Please design the part that holds a front swivel caster under a welded steel robot frame. We need 400 a year, in left and right positions.

Take the datum where the frame's side wall (outer face) meets the front face of a gusset plate. The caster's centre is 58 mm forward and 42 mm outward of it. Its top plate is 70 mm square, 4 mm thick, with clearance holes for M8 on a 52 mm square, screwed from below with M8 × 12.

The side wall is 8 mm thick. Its nose runs 40 mm forward of the datum, with its lower edge 10 mm above the caster plate. The gusset is 72 mm wide, outward from the wall, and reaches 21 mm above the caster plate, with its top outer corner cut off by 16 mm at 45°.

The load is 1.9 kN upward. The wheels trail 16 mm, in any direction. Stay within 100 mm forward and 84 mm outward, where the front cover's corner passes.

The plate has to fill the 10 mm between caster and wall nose, carry the caster's threads and weld to both neighbours. A flat 10 mm piece of S355 does all three. It is laser-cut and tapped, with no bending.

The worst case has the wheels trailing forward, 58 + 16 = 74 mm from the gusset. That bends the plate with 1,900 × 74 = 141 N m. The gusset backs the plate's full thickness over 67 mm. Over that width alone the stress is 141,000/(67 × 10²/6) = 126 MPa, without counting the wall.

The four M8 threads go right through. The screws pass 4 mm of caster plate and hold in 8 mm of steel.

The outline is 96 × 94 mm. It runs 6 mm past the wall's inner face, so the nose bears on it over its full thickness. The two front corners are rounded to 10 mm to follow the cover. The plate is symmetrical through its thickness, so turned over it serves the other side.

The part in build123d (millimetres):

```python
"""Front pad."""

from build123d import *

FRAME_X = 240
WALL_Y = 156
CASTER_X = 298
CASTER_Y = 206
CASTER_HOLES = 52
PAD_T, PAD_SQ, PAD_R, PAD_LAP = 10, 76, 10, 6


def grid(across, along=None):
    return [(i * across / 2, j * (along or across) / 2) for i, j in ((1, 1), (-1, 1), (-1, -1), (1, -1))]


def on_top(points, z):
    return Locations(*[(x, y, z) for x, y in points])


FRONT_CASTER_SCREWS = [(u - CASTER_X, CASTER_Y + v) for u, v in grid(CASTER_HOLES)]


def front_pad_blank():
    """The right one, in the plan of the body. It lies under the side wall's nose, and against the gusset.
    The origin is the middle of the robot, with forward along -X and outward along +Y: the brief's datum is at (-240, 164). The caster plate's top is z = 0."""
    with BuildSketch() as blank:
        with Locations((-FRAME_X, WALL_Y - PAD_LAP)):
            Rectangle(CASTER_X + PAD_SQ / 2 - FRAME_X, CASTER_Y + PAD_SQ / 2 - WALL_Y + PAD_LAP, align=(Align.MAX, Align.MIN))
        fillet(vertices().group_by(Axis.X)[0], PAD_R)
    return blank.sketch


with BuildPart() as pad:
    extrude(front_pad_blank(), PAD_T, dir=(0, 0, 1))
    with on_top(FRONT_CASTER_SCREWS, PAD_T):
        Hole(8 / 2)

result = pad.part
```
